A servo motor drives the roll axis of a robot's forearm through your gear. Take the motor's flange as zero. The shaft is 16 mm thick and 30 long, with a 5 mm key, a collar at 5 mm and an M5 thread in its end. The driven wheel has 82 teeth of module 1.25, lies from 72 to 86 mm, and its axis is 63.75 mm away. A needle bearing with a 28 mm bore waits at 42 to 58, its rollers running directly on your part. When a motor fails, it must come out with the gear still on it, through that bearing. Peak torque is 7 N m, speed up to 4,270 rpm, in grease. Tooth flanks can't be ground here. 1,000 a year.

The centre distance leaves 20 teeth, 27.5 mm over the tips. That is just under the bearing's 28 mm, so the toothed end passes through it. The teeth sit about 80 mm out, too far for the motor's shaft alone. The 28 mm hub therefore runs in the needles, 29 mm behind the middle of the teeth.

Needles need a hard track, so I use 16MnCr5: turned, hobbed soft, case-hardened, then ground on hub and bore only. A 21.5 mm neck between hub and teeth lies below the tooth roots and gives the hob room to run out. The teeth are 16 mm wide, 1 mm more than the wheel at each end.

The blind 16 mm bore ends in a wider groove where the keyway's slotting tool runs out. An M5 screw, reached through a 10 mm hole from the front, pulls the gear onto the shaft's collar.

The part in CadQuery (millimetres):

```python
"""J4 pinion."""

import math
import cadquery as cq

LEAD_IN = 0.5


def polar(radius, angle):
    return radius * math.cos(math.radians(angle)), radius * math.sin(math.radians(angle))


def tooth_angle(module, pitch, r, backlash):
    """Half the angle that a 20 degree involute tooth fills at radius r."""
    base = pitch * math.cos(math.radians(20))
    roll = [math.acos(min(1, base / radius)) for radius in (pitch, r)]
    return (math.pi * module / 2 - backlash) / 2 / pitch + math.tan(roll[0]) - roll[0] - math.tan(roll[1]) + roll[1]


BACKLASH = 0.06  # off each tooth, in modules
MOTOR_COLLAR = 5  # a gear's hub bears on the shaft's collar, so far from the flange
SHAFT_D, SHAFT, KEY = 16, 30, 5
SCREW_GRIP = 36
KEY_PROUD = 2  # DIN 6885: how far a key stands out of its shaft

# The blind bore ends in a groove, deeper than the keyway, into which the slotting tool runs out.
BORE_END = SHAFT - 4
GROOVE_D, GROOVE_END = SHAFT_D + 2 * KEY_PROUD + 1.5, SHAFT + 1

MODULE, COUNT, START, END = 1.25, 20, 71, 87
PINION_HUB = 28
QUILL_END = 59
NECK_D = 21.5

radius = MODULE * COUNT / 2
tip = MODULE * (COUNT + 2) / 2
root = MODULE * (COUNT - 2.5) / 2
base = radius * math.cos(math.radians(20))


def gear_outline(sketch):
    step = 360 / COUNT
    radii = [base + (tip - base) * share for share in (0, 0.15, 0.4, 0.7, 1)]
    halves = [math.degrees(tooth_angle(MODULE, radius, r, BACKLASH * MODULE)) for r in radii]
    sketch = sketch.moveTo(*polar(root, -halves[0]))
    for middle in (k * step for k in range(COUNT)):
        rising, falling = ([polar(r, middle + side * half) for r, half in zip(radii, halves)] for side in (-1, 1))
        sketch = (
            sketch.lineTo(*rising[0])
            .spline(rising[1:], includeCurrent=True)
            .threePointArc(polar(tip, middle), falling[-1])
            .spline(falling[-2::-1], includeCurrent=True)
            .lineTo(*polar(root, middle + halves[0]))
            .threePointArc(polar(root, middle + step / 2), polar(root, middle + step - halves[0]))
        )
    return sketch.close()


# corners (radius, z) of the outside, then of the bore from the top down
corners = [
    (PINION_HUB / 2 - LEAD_IN, MOTOR_COLLAR),
    (PINION_HUB / 2, MOTOR_COLLAR + LEAD_IN),
    (PINION_HUB / 2, QUILL_END),
    (NECK_D / 2, QUILL_END + 2),
    (NECK_D / 2, START),
    (tip - LEAD_IN, START),
    (tip, START + LEAD_IN),
    (tip, END - LEAD_IN),
    (tip - LEAD_IN, END),
    (5 + LEAD_IN, END),
    (5, END - LEAD_IN),
    (5, SCREW_GRIP),
    (2.75, SCREW_GRIP),
    (2.75, GROOVE_END),
    (GROOVE_D / 2, GROOVE_END),
    (GROOVE_D / 2, BORE_END),
    (SHAFT_D / 2 + LEAD_IN, BORE_END),
    (SHAFT_D / 2, BORE_END - LEAD_IN),
    (SHAFT_D / 2, MOTOR_COLLAR + LEAD_IN),
    (SHAFT_D / 2 + LEAD_IN, MOTOR_COLLAR),
]
blank = cq.Workplane("XZ").polyline(corners).close().revolve(360, (0, 0, 0), (0, 1, 0))

# the gaps between the teeth
waste = gear_outline(cq.Workplane("XY", origin=(0, 0, START)).circle(tip + 2)).extrude(END - START)

# a slotted keyway on +x of the bore
keyway = cq.Workplane("XY", origin=(0, 0, MOTOR_COLLAR)).box(
    SHAFT_D / 2 + KEY_PROUD + 0.3, KEY, SHAFT - 2 - MOTOR_COLLAR, centered=(False, True, False)
)

result = blank.cut(waste).cut(keyway)
```
